- Purpose: to edge a sloping side of the glass lid on a small greenhouse-shaped plant case.
- Datum: the lid's lower corner. The lid is a trapezoid with a 235 mm base, 104.5 mm high, and its sides rise at 74.6° to the base. The side is 108.4 mm from corner to corner.
- Glass: 2 mm float, its edge 1.0 mm inside the outline.
- Neighbours: a bottom edging at an inside angle of 74.6° and a top edging at 105.4°, both U-shaped, 3.5 mm deep and 3.3 mm thick.
- The shut lid rests by this edge on the roof frame, 1.65 mm under the glass's middle plane.
- Load: a 20 N tug at the lid's free edge, shared by two sides, so 10 N along the piece.
- The same piece should serve left and right.
- Damp below, dry above; 40,000 a year.

Two unequal corners set this piece. Each mitre halves its corner's angle: 37.3° at the bottom and 52.7° at the top. The section is the same on both faces, so the piece can be turned over to serve the other side.

It is C260 brass strip, 0.5 mm thick and half hard, with the mitres punched before roll forming. The U is 3.5 mm deep and 3.3 mm thick to match its neighbours, which also puts its underside at the 1.65 mm rest height. It covers 2.5 mm of glass, and legs leaning in by 4° grip the pane.

Strength is no issue: 10 N over 4.3 mm² of brass is 2.3 MPa. The back stops short of both corners, with square ends, to meet the neighbours' backs. This leaves it about 107.3 mm long.

The model, in CadQuery:

```python
"""Lid rake channel."""

from math import atan, cos, degrees, radians, sin, tan
import cadquery as cq

GLASS = 2
GLASS_PLAY = 0.3
TOE = 4  # degrees: the legs lean in and pinch the glass; where it runs thin, their lips are rubbed down on it
STRIP = 0.5  # half-hard brass; thickness and inside radius
FACE = 3.5
THICK = GLASS + GLASS_PLAY + 2 * STRIP
CORNER = 2 * STRIP  # outside radius
FLAT = THICK / 2 - CORNER  # half of the flat on the channel's back
LEG = FACE - CORNER * (1 + sin(radians(TOE)))  # the straight of each leg
HOUSE_W = 137
ROOF_PITCH, HIP_PITCH = 49, 70
LID_SHORT = 1.5  # the shut lid ends short of the front wall, which leaves room for the prop's sleeve
HINGE_D = 3
PIN_LIFT = 1.9  # the pins' height over the middle of the fixed pane
PITCH, HIP = radians(ROOF_PITCH), radians(HIP_PITCH)


def eave_edge(wall, pitch):
    """Reach of the lower edge of a leaning panel, which rests on a wall by its channel's inner corner."""
    return wall - THICK + CORNER * (1 + cos(pitch)) + FLAT * sin(pitch)


ROOF_Y = eave_edge(HOUSE_W / 2, PITCH)
SLOPE = ROOF_Y / cos(PITCH)
TUBE_LIFT = (THICK + HINGE_D) / 2
HINGE_Y, HINGE_RISE = (PIN_LIFT - TUBE_LIFT) / (2 * sin(PITCH)), (PIN_LIFT + TUBE_LIFT) / (2 * cos(PITCH))
LID_REACH = SLOPE + HINGE_RISE * sin(PITCH) + HINGE_Y * cos(PITCH) - LID_SHORT
RAKE = atan(tan(HIP) / sin(PITCH))
length = (LID_REACH + CORNER) / sin(RAKE)
start, end = degrees(RAKE) / 2, 90 - degrees(RAKE) / 2


def leg_point(radius, along):
    """Point on a leg's face, from the bend's radius there and the distance along the leg."""
    toe = radians(TOE)
    return (CORNER + radius * sin(toe) + along * cos(toe),
            FLAT + radius * cos(toe) - along * sin(toe))


bar = (
    cq.Workplane("YZ")
    .moveTo(STRIP, 0)
    .lineTo(STRIP, FLAT)
    .tangentArcPoint(leg_point(CORNER - STRIP, 0), relative=False)
    .lineTo(*leg_point(CORNER - STRIP, LEG))
    .lineTo(*leg_point(CORNER, LEG))
    .lineTo(*leg_point(CORNER, 0))
    .tangentArcPoint((0, FLAT), relative=False)
    .lineTo(0, 0)
    .mirrorX()
    .extrude(length)
)

depths = [(STRIP, 0), (STRIP, STRIP), (FACE, FACE)]
mitres = (
    cq.Workplane("XY")
    .polyline([(length - d / tan(radians(end)), y) for d, y in depths]
              + [(d / tan(radians(start)), y) for d, y in reversed(depths)])
    .close()
    .extrude(THICK, both=True)
)

result = bar.intersect(mitres)
```
